- The floor panel of a white desk drawer box; it also gives the hand its way to the drawer, whose front is plain and has nothing to hold.
- Side walls: rebated to take a 15 mm panel, 420 mm between the shoulders.
- Rear: butts against a wooden rail whose front face is 375 mm behind the box's front edge and 15 mm high.
- Front: the drawer front closes flat against the box's front edge and covers it down to the underside.
- Above: the drawer's own floor is 37 mm over the box's underside, and its side walls are 27 mm over it, near the box's sides.
- The pull is 25 N at most, with one hand from below.
- Indoors, wiped damp.
- 300 a year; a joinery router is at hand.

With nothing to hold on the front, the sitter has to reach behind it. The panel therefore carries a notch in the middle of its front edge, 120 mm wide for four fingers and 25 mm deep. Fingers go up through it and find 37 mm of height behind the drawer front before they meet the drawer's floor.

The rest is a plain panel, 375 x 420 mm, in 15 mm MDF to fill the side walls' rebates. It is glued to them and to the rear rail, and ties the box together under the drawer.

The outline, notch included, is routed in one go. The notch's inside corners have a 10 mm radius, which a round cutter can follow and which is kinder to the fingers. White lacquer seals the cut edges against damp cloths.

The part in OpenSCAD (millimetres):

```openscad
// Box bottom. x runs forward from the box's rear, so its front edge is at x = BOX_D; z runs up from its underside.

$fn = 96;

BOX_D = 415;
BOX_W = 430;
BOARD = 15;
REBATE = 10;
PANEL_L = BOX_W - 2 * (BOARD - REBATE);
RAIL_W = 40;
// finger notch behind the drawer front
GRIP_W = 120;
GRIP_D = 25;
GRIP_R = 10;

eps = 0.01;

module notch() {
    translate([BOX_D, 0, -eps])
        linear_extrude(height = BOARD + 2 * eps)
            offset(r = GRIP_R)
                square([2 * (GRIP_D - GRIP_R), GRIP_W - 2 * GRIP_R], center = true);
}

difference() {
    translate([RAIL_W, -PANEL_L / 2, 0])
        cube([BOX_D - RAIL_W, PANEL_L, BOARD]);
    notch();
}
```
